A rover's leg is a 60 x 3 mm aluminium tube, held between two hub plates whose inner faces lie 38 mm either side of the tube's axis. At two places along each leg a pair of these parts fills the space between tube and plates and grips the tube. M6 bolts run from plate to plate, 36 mm above and below the tube's axis. When the rover drives sideways against a rock, the wheel twists the leg with 550 N m, about 140 for each part, and the tube must not turn even if the grip relaxes. The tube may be drilled where it faces a plate. Four legs need 16 a year.

Each saddle is half of a split clamp, milled from a 6061-T6 block 20 mm thick. Its back touches the hub plate at 38 mm, and its bore matches the 60 mm tube. It stops 1 mm short of the tube's middle, so a pair leaves a 2 mm gap and the bolts squeeze the tube before the halves can meet.

The 6.6 mm bolt holes pass close beside the bore, which keeps the plates from bending much between bolt and tube. The block is 86 mm high, enough to enclose both holes.

Friction alone shouldn't hold the twist. I ream a hole through the 8 mm back for a pressed 8 mm pin that enters the tube's wall. Alone it would carry 140 N m / 28.5 mm = 4.9 kN, or 205 MPa on the 3 mm wall, which the tube bears.

CAD program (build123d, mm):

```python
"""Leg saddle. The tube's axis is z, x runs out to the hub plate, and y is up."""

from build123d import *

NX = (-1, 0, 0)
PZ = (0, 0, 1)
CUT = Mode.SUBTRACT
CLEAR = {2: 2.4, 3: 3.4, 4: 4.5, 5: 5.5, 6: 6.6, 8: 9}
COUNTERBORE = {3: 6.5, 4: 8, 5: 10, 6: 11}
TIGHT = 0.03
LEG_D = 60
SADDLE_T = 20
SADDLE_GAP = 1
SADDLE_BACK = 8
SADDLE_EAR = 6
LEG_PIN_D = 8


def facing(spot, way):
    return Plane(origin=spot, z_dir=way).location


def outline(points, plane=Plane.XY, r=0):
    with BuildSketch(plane) as sketch:
        with BuildLine():
            Polyline(*points, close=True)
        make_face()
        if r:
            fillet(sketch.vertices(), r)
    return sketch.sketch


def prism(points, z0, z1, r=0, plane=Plane.XY, mode=Mode.ADD):
    extrude(outline(points, plane.offset(z0), r), z1 - z0, dir=plane.z_dir, mode=mode)


def block(x0, x1, y0, y1, z0, z1, r=0, mode=Mode.ADD):
    prism([(x0, y0), (x1, y0), (x1, y1), (x0, y1)], z0, z1, r, mode=mode)


def pegs(d, spots, way, length, mode=Mode.ADD):
    with Locations(*[facing(p, way) for p in spots]):
        Cylinder(d / 2, length, align=(Align.CENTER, Align.CENTER, Align.MIN), mode=mode)


def disc(d, z0, z1, x=0, y=0, mode=Mode.ADD):
    pegs(d, [(x, y, z0)], PZ, z1 - z0, mode)


def drilled(d, spots, way, depth, kind="through"):
    """Holes that start at spots; kind: through, blind, flat, milled, reamed or reamed blind."""
    pegs(d, spots, way, depth, CUT)
    if kind == "reamed blind":
        pegs(d - 0.2, spots, way, depth + 1, CUT)


def cleared(m, spots, way, depth, sunk=0):
    """Clearance holes for metric screws, counterbored if sunk."""
    drilled(CLEAR[m], spots, way, depth)
    if sunk:
        drilled(COUNTERBORE[m], spots, way, sunk, "flat")


def saddle_bolts(d, x):
    return [(x, s * (d / 2 + SADDLE_EAR), 0) for s in (-1, 1)]


d = LEG_D
pinned = True

back, half = d / 2 + SADDLE_BACK, d / 2 + 2 * SADDLE_EAR + 1
with BuildPart() as clamp:
    block(SADDLE_GAP, back, -half, half, -SADDLE_T / 2, SADDLE_T / 2, 1)
    disc(d, -SADDLE_T, SADDLE_T, mode=CUT)
    cleared(6, saddle_bolts(d, back), NX, back - SADDLE_GAP)
    if pinned:
        drilled(LEG_PIN_D - TIGHT, [(back, 0, 0)], NX, SADDLE_BACK + 1, "reamed")

result = clamp.part
```
